- Gives a prosthetic right foot its outer shape, and fills a shoe for a 260 mm foot.
- Datum: sole level, under the ankle axis.
- It goes over two spring leaves. The front leaf's tip is 155 mm ahead, 56 mm wide, from 8.5 to 14.5 mm up. The heel leaf's tip is 35 mm behind, 38 mm wide, from 21 to 27 mm up.
- The front leaf rises through the ankle as a shank about 50 mm wide, between 2 and 17 mm behind the axis.
- A separate sole piece fills the space under both leaves and is joined to this part.
- The ankle adapter starts 95 mm up; stay below it.
- The leaves carry the wearer. This part flexes with them at each step, in sweat and damp.
- It must go on and come off over the leaves by hand.
- 1,500 a year.

The part has to stretch over stiff leaves and then flex with them, so it is moulded in self-skinning polyurethane foam. The skin resists sweat and shoe wear.

It is 257 mm long, 92 mm across the ball, and ends 82 mm up, which leaves 13 mm under the adapter. Five toes are moulded on.

The ankle opening is an oval of 96 x 57 mm. It narrows lengthwise to 80 mm lower down, toward the heel leaf. From there a tunnel follows the front leaf: its roof falls from 57 mm at the instep to 19.5 mm at 120 mm ahead, then to a snug pocket round the leaf's tip. The heel leaf's end has a pocket too, so both ends are located.

The underside stays open where the sole piece goes. The last that forms the tunnel can therefore draw out downward, which it could not do through the ankle.

The part in build123d (millimetres):

```python
"""Foot shell."""

import math
from functools import cache
from build123d import *

def sin(degrees):
    return math.sin(math.radians(degrees))


def cos(degrees):
    return math.cos(math.radians(degrees))


BOND = 0.1  # gap past each leaf's tip
ANKLE_Z = 136  # top of the front leaf's shank
FOOT_ROWS = [(-180, -30, 24, 8, 24, 15, 3), (-166, -36, 42, 4, 28, 14, 3), (-150, -40, 48, 1, 31, 13, 3), (-128, -43, 49, 0, 36, 13, 2.6), (-108, -40, 46, 2, 44, 15, 2.2),
             (-88, -37, 44, 4, 56, 17, 2.1), (-58, -35, 40, 6, 84, 22, 2.2), (-30, -34, 37, 5, 116, 24, 2.8), (0, -34, 35, 0, 126, 24, 3), (22, -31, 32, 0, 124, 24, 3),
             (36, -24, 25, 1, 116, 24, 3), (45, -15, 16, 5, 100, 26, 2.8), (50, -6, 7, 14, 70, 30, 2.4)]
FOOT_TOP, SOLE_FULL = 82, 4.5
OPENING_X, OPENING_L, OPENING_W = -5, 96, 57
BED_X, BED_L, BED_Z = -12, 80, 28  # the hollow narrows down to the heel leaf, whose end lies under the back wall
INSTEP = [(-14, 57), (-50, 57), (-120, 19.5)]  # roof of the tunnel over the keel; before it the toe sits in a snug pocket
TOES = [(-207, -21, 19, 11), (-201, -2, 18, 9), (-196, 13, 17, 8), (-188, 26, 16, 7.5), (-177, 37, 15, 7)]  # tip, side, height, radius
TOE_L, TOE_LIFT = 46, 6
SHANK_X = 2
KEEL_PATH = [41, (65, 77), 94, (80, 13), 12]  # along its back: straights, and bends by radius and angle
KEEL_T, KEEL_W = [15, 15, 13, 7, 6, 6], [32, 50, 52, 56, 56, 56]
HEEL_LAP = 44
HEEL_PATH = [HEEL_LAP, (60, 20), 48]
HEEL_W = [36, 40, 40, 38]
LEAF_R = 14  # corners of both leaves
CUT = Mode.SUBTRACT


def row_at(rows, place):
    """The row at that place, on curves that pass through the given rows and never overshoot them."""
    rates = [[(v - u) / (b[0] - a[0]) for u, v in zip(a, b)] for a, b in zip(rows, rows[1:])]
    slopes = [rates[0], *([2 * p * q / (p + q) if p * q > 0 else 0 for p, q in zip(a, b)] for a, b in zip(rates, rates[1:])), rates[-1]]
    k = sum(place > row[0] for row in rows[1:-1])
    h = rows[k + 1][0] - rows[k][0]
    t = (place - rows[k][0]) / h
    return [(1 + 2 * t) * (1 - t) ** 2 * a + t * (1 - t) ** 2 * h * p + t * t * (3 - 2 * t) * b + t * t * (t - 1) * h * q
            for a, b, p, q in zip(rows[k], rows[k + 1], slopes[k], slopes[k + 1])]


def rows_inside(rows, wall, between):
    """Close rows of the surface that lies one wall inside the given one."""
    places = [a[0] + (b[0] - a[0]) * k / between for a, b in zip(rows, rows[1:]) for k in range(between)] + [rows[-1][0]]
    inside = []
    for place in places:
        row, ahead = row_at(rows, place), row_at(rows, place + 0.01)
        flares = [way * (ahead[k] - row[k]) / 0.01 for k, way in zip((1, 2, 3, 4), (-1, 1, -1, 1))]
        shift = wall * math.sin(math.atan(sum(flares) / 4))
        sides = [size - way * (wall * math.hypot(1, flare) - flare * shift) for size, way, flare in zip(row[1:5], (-1, 1, -1, 1), flares)]
        inside.append((place + shift, *sides, *row[5:]))
    return inside


def foot_section(x, inner, outer, sole, top, widest, full):
    points = []
    for turn in range(-90, 270, 15):
        power, height = (full, top - widest) if 0 < turn < 180 else (SOLE_FULL, widest - sole)
        reach = (abs(cos(turn)) ** power + abs(sin(turn)) ** power) ** (-1 / power)
        points.append((x, (inner + outer) / 2 + (outer - inner) / 2 * reach * cos(turn), widest + height * reach * sin(turn)))
    return Face(Wire([Edge.make_spline(points, periodic=True, parameters=list(range(len(points) + 1)))]))


def toe(radius):
    """Along x from its tip, with the nail sunk into its top."""
    with BuildPart() as part:
        with BuildSketch():
            with Locations((TOE_L / 2, 0)):
                SlotOverall(TOE_L, 2 * radius)
            split(bisect_by=Plane.XZ)
        revolve(axis=Axis.X)
        with BuildSketch(Pos(1.1 * radius, 0, 0.86 * radius) * Rot(0, -8, 0)):
            Ellipse(0.7 * radius, 0.6 * radius)
        extrude(amount=radius, mode=CUT)
    return part.part


@cache
def foot_outside():
    with BuildPart() as foot:
        loft([foot_section(*row) for row in rows_inside(FOOT_ROWS, 0, 2)])
        split(bisect_by=Plane.XY.offset(FOOT_TOP), keep=Keep.BOTTOM)
        for x, y, z, radius in TOES:
            with Locations(Pos(x, y, z) * Rot(0, TOE_LIFT * radius / TOES[0][3] - 2, 0)):
                add(toe(radius))
    return foot.part


def foot_throat():
    with BuildPart() as throat:
        for x, length, z in ((BED_X, BED_L, BED_Z), (OPENING_X, OPENING_L, FOOT_TOP)):
            with BuildSketch(Pos(x, 0, z)):
                Ellipse(length / 2, OPENING_W / 2)
        loft()
    return throat.part


def from_side(*places):
    return [(place.position.X, place.position.Z) for place in places]


def foot_tunnel(roof):
    """As wide and as long as the leaves, from under the sole up to a line that runs from heel to toe."""
    toe, heel = KEEL[-1].position.X - BOND, HEEL[-1].position.X + BOND
    with BuildPart() as tunnel:
        with BuildSketch(Pos(toe, 0, -1)):
            RectangleRounded(BED_X - toe, KEEL_W[-1], 1, align=(Align.MIN, Align.CENTER))
            RectangleRounded(heel - toe, HEEL_W[1], LEAF_R, align=(Align.MIN, Align.CENTER))
        extrude(amount=FOOT_TOP)
        with BuildSketch(Plane.XZ):
            Polygon((roof[0][0], -2), *roof, (roof[-1][0], -2), align=None)
        extrude(amount=KEEL_W[-1], both=True, mode=Mode.INTERSECT)
    return tunnel.part


def leaf_room():
    return foot_tunnel(from_side(HEEL[-1] * Pos(2, 0), HEEL[2]) + INSTEP + from_side(KEEL[-1] * Pos(2, 0, -KEEL_T[-1])))


def leaf_stations(start, path):
    """A frame on the back of a leaf at each end of its straights and bends: x along it, z out of it."""
    stations = [start]
    for step in path:
        if isinstance(step, tuple):
            stations.append(stations[-1] * Pos(0, 0, -step[0]) * Rot(0, step[1], 0) * Pos(0, 0, step[0]))
        else:
            stations.append(stations[-1] * Pos(step, 0, 0))
    return stations


KEEL = leaf_stations(Pos(SHANK_X + KEEL_T[0], 0, ANKLE_Z) * Rot(0, 90, 0), KEEL_PATH)
HEEL = leaf_stations(KEEL[2] * Pos(HEEL_LAP, 0) * Rot(0, 180, 0), HEEL_PATH)

with BuildPart() as shell:
    add(foot_outside())
    add([foot_throat(), leaf_room()], mode=CUT)

result = shell.part
```
